This finger pushes a 300 mm silicon wafer against two stops at the far end of a robot's fork. Origin: the held wafer's near rim, at its underside; x toward the wafer, z up. Positions are those while it holds a wafer.
- Wafer 0.775 mm thick; touch only the rim. It must not jump up in a hard stop.
- Push: 5 N from a spring, through a rod on z = −2.45 with its end at x = −47 and 6.9 mm of M3 thread.
- Travel: 5 mm back to open; 2 mm further forward if no wafer is there.
- It slides in a channel 7 mm wide, from z = −5.1 to 2.4, forward of x = −42.5; the channel's floor starts only at x = −39.5.
- Two light beams cross its path at z = 0.9, at x = −53 and −46.5. Their signals must tell open, holding and empty apart.
- No scratches, no particles.
- 200 a year.

Pushing the rim squarely would leave the wafer free to rise. So the nose leans 30° forward over the rim: 5 N along the fork then also presses down with 5 × tan 30° = 2.9 N. The same force lifts the finger, but the channel's roof is only 0.15 mm above it and keeps it upright.

Acetal is softer than silicon and slides dry. The finger is milled from it, 6 mm wide and 54.7 mm long, with 0.5 mm of play to each side. The M3 thread goes 7.4 mm into its rear end.

The tail works as the shutter:
- Holding: it ends at x = −53.9 and shades both beams.
- Empty: 2 mm further forward, it frees the rear beam.
- Open: 5 mm back, a notch 4 mm wide frees the front beam while the rear one stays dark.

The notch reaches 2 mm below the beams and has round corners at its root.

The part in CadQuery (millimetres):

```python
"""Plunger tip. Its nose leans over the wafer's rim; its tail, with a notch, shades the two light switches.

It is drawn where it stops without a wafer, 2 mm forward of holding. x counts from the wrist's axis, z from the hand's underside:
a held wafer's near rim, at its underside, is at x = 142.5, z = 13.1.
"""

import math
import cadquery as cq

PITCH = {1.6: 0.35, 2: 0.4, 2.184: 0.454, 2.5: 0.45, 3: 0.5, 4: 0.7, 5: 0.8, 6: 1, 7: 1}  # 2.184 is #2-56 UNC
TAP_DRILL = {1.6: 1.25, 2: 1.6, 2.184: 1.75, 2.5: 2.05, 3: 2.5, 4: 3.3, 5: 4.2, 6: 5, 7: 6}
HAND_SPLIT = 8
HAND_SEAM = 100
LIP = 30
GRIP_Z = 10.65
TIP_X, TIP_REAR, TIP_W, TIP_TOP, TIP_NOTCH = 145.3, 90.6, 6, 15.35, (101.5, 105.5)
GRIP_PISTON_X = 69
GRIP_PISTON_L = 9
GRIP_BEAM_Z = 14


def overhang(height):
    return height * math.tan(math.radians(LIP))


ROD_L, ROD_IN_PISTON = 25, 5.5
ROD_X = GRIP_PISTON_X + GRIP_PISTON_L - ROD_IN_PISTON
TIP_HOLE = round(ROD_X + ROD_L - TIP_REAR, 1)

sole, heel, brow, notch = HAND_SPLIT + 0.1, GRIP_Z - 3, TIP_TOP - 0.3, GRIP_BEAM_Z - 2
tip = (
    cq.Workplane("XZ")
    .polyline([
        (TIP_REAR, heel), (HAND_SEAM - 1, heel), (HAND_SEAM + 2, sole), (TIP_X - overhang(brow - sole), sole), (TIP_X, brow), (TIP_X, TIP_TOP),
        (TIP_NOTCH[1], TIP_TOP), (TIP_NOTCH[1], notch), (TIP_NOTCH[0], notch), (TIP_NOTCH[0], TIP_TOP), (TIP_REAR, TIP_TOP),
    ])
    .close()
    .extrude(TIP_W / 2, both=True)
)
tip = (
    tip.edges("|Y")
    .edges(cq.selectors.BoxSelector((TIP_NOTCH[0] - 0.5, -1, notch - 0.5), (TIP_NOTCH[1] + 0.5, 1, notch + 0.5)))
    .fillet(1.5)
)

# M3 thread for the rod, with the tap drill running two pitches deeper
thread = TIP_HOLE + 0.5
rear = (TIP_REAR, 0, GRIP_Z)
tip = tip.faces("<X").workplane(origin=rear).hole(TAP_DRILL[3], thread + round(2 * PITCH[3], 1))
tip = tip.faces("<X").workplane(origin=rear).hole(3, thread)

result = tip
```
